An outdoor electronics box is a folded aluminium trough, 420 mm from front to back and 140 mm high, with an 8 mm outside radius along its lower edges, and this wall closes one end of it against dust and rain. The electronics give off 200 W, and a filter fan, 92 mm square on four M4 screws 82.5 mm apart, is to blow through the wall from outside, near the rear. The lid's flange hangs down outside the wall to 112 mm above the box's floor, and one M4 thumb screw through it, 185 mm behind the middle and 124 mm up, holds the lid. Each of the 300 boxes a year takes one.

This is a flat plate, so the work lies in where its holes go. It is laser-cut from 5052-H32, which welds well to the trough, and is welded to it along floor, front and back. Its lower corners have the trough's 8 mm radius, so the seam has no gap to fill.

The fan sits 150 mm behind the middle and 62 mm up. Its frame then ends at 108 mm, 4 mm under the lid's flange, and 14 mm short of the wall's rear edge. The opening is 86 mm, nearly the full frame. A fan that moves 60 m³/h carries off 200 W with a rise of 10 K.

The plate is 4 mm thick, which gives nearly six turns of an M4 thread. So the fan's four screws and the lid's thumb screw go straight into the wall, and no nut can fall among the electronics. The threads are cut after welding, clear of heat and spatter.

CAD program (build123d, mm):

```python
"""Right box side."""

import math
from build123d import *

BOX = (560, 420, 140)
BOX_T = 4
VENT_HOLE = 86
VENT_SCREWS = [(x, y) for x in (-41.25, 41.25) for y in (-41.25, 41.25)]
VENT_AT = (150, 62)
UNDER = (Align.CENTER, Align.CENTER, Align.MAX)


def sin(angle):
    return math.sin(math.radians(angle))


def tan(angle):
    return math.tan(math.radians(angle))


def outline(*corners):
    """A flat shape through corners (u, v), or (u, v, radius) where they are rounded."""
    points, turns = [Vector(*c[:2]) for c in corners], []
    for k, point in enumerate(points):
        back, on = (points[k - 1] - point).normalized(), (points[(k + 1) % len(points)] - point).normalized()
        half, radius = back.get_angle(on) / 2, corners[k][2] if len(corners[k]) > 2 else 0
        reach, bulge = radius / tan(half), radius / sin(half) - radius
        turns.append([point + back * reach, point + (back + on).normalized() * bulge, point + on * reach] if radius else [point])
    with BuildSketch() as sketch:
        with BuildLine():
            for k, turn in enumerate(turns):
                Line(turns[k - 1][-1], turn[0])
                if len(turn) > 1:
                    ThreePointArc(*turn)
        make_face()
    return sketch.sketch


def mirrored(*corners):
    """The corners of an outline that is alike on both sides of u = 0, from those of its right half."""
    return [*corners, *[(-c[0], *c[1:]) for c in reversed(corners)]]


def holes(diameter, points, plane=Plane.XY, depth=None):
    """Holes in the part being built, square to the plane: right through, or so deep below it."""
    with Locations(*[plane * Pos(*p) for p in points]):
        Cylinder(diameter / 2, depth or 4000, align=UNDER if depth else Align.CENTER, mode=Mode.SUBTRACT)


LID_SCREW = (185, BOX[2] - 16)
side = -1

y, z = -side * VENT_AT[0], VENT_AT[1]
with BuildPart() as wall:
    extrude(Plane.YZ * outline(*mirrored((BOX[1] / 2, 0, 2 * BOX_T), (BOX[1] / 2, BOX[2]))), amount=BOX_T / 2, both=True)
    holes(VENT_HOLE, [(y, z)], Plane.YZ)
    holes(4, [LID_SCREW] + [(y + u, z + v) for u, v in VENT_SCREWS if side < 0], Plane.YZ)

result = wall.part
```
